Please design the support for an absorbent pad under a bench vacuum pump. The pad catches oil seepage and is changed from below.

The pad is 28 mm fore and aft, 82 mm across and 6 mm thick. It weighs less than 20 g when soaked. Two bosses, 10 mm across, pass through it and end flush with its underside. They lie on its long centre line, 25 mm to each side of the middle, and have M4 threads from below.

The space is 30 × 86 mm, between the housing's front wall, a bolt lug and two foot rails. The bosses end 16 mm above the bench, and screw heads of about 3 mm must fit below the part too. Expect oil, and air at 12 to 40 °C. Yearly need: 2,000.

The load is under 0.2 N, so a flat plate is enough. The pad holds the oil itself, and raised edges would add bends without a use. I laser-cut the plate from 1 mm aluminium sheet and tumble it to take off the burrs. Aluminium needs no paint against oil or damp air here.

The outline is the pad's own, 28 × 82 mm, so the felt is carried to its edges and the plate keeps 1 mm clear at front and rear. Its corners have a 2 mm radius.

Two 4.5 mm holes, 50 mm apart, pass the M4 screws with 0.5 mm of play. The plate is pulled against the bosses rather than the pad. With 1 mm of sheet and 3 mm of screw head, about 12 mm remains above the bench.

The part in OpenSCAD (millimetres):

```openscad
// Felt tray.

$fn = 96;

tray_y = 25;
tray = [28, 82, 1];
tray_radius = 2;
hole_d = 4.5;
eps = 0.01;

module blank(w, h, t, radius = 2) {
    linear_extrude(t)
        offset(r = radius)
            square([w - 2 * radius, h - 2 * radius], center = true);
}

difference() {
    blank(tray[0], tray[1], tray[2], tray_radius);

    for (s = [1, -1])
        translate([0, s * tray_y, -eps])
            cylinder(d = hole_d, h = tray[2] + 2 * eps);
}
```
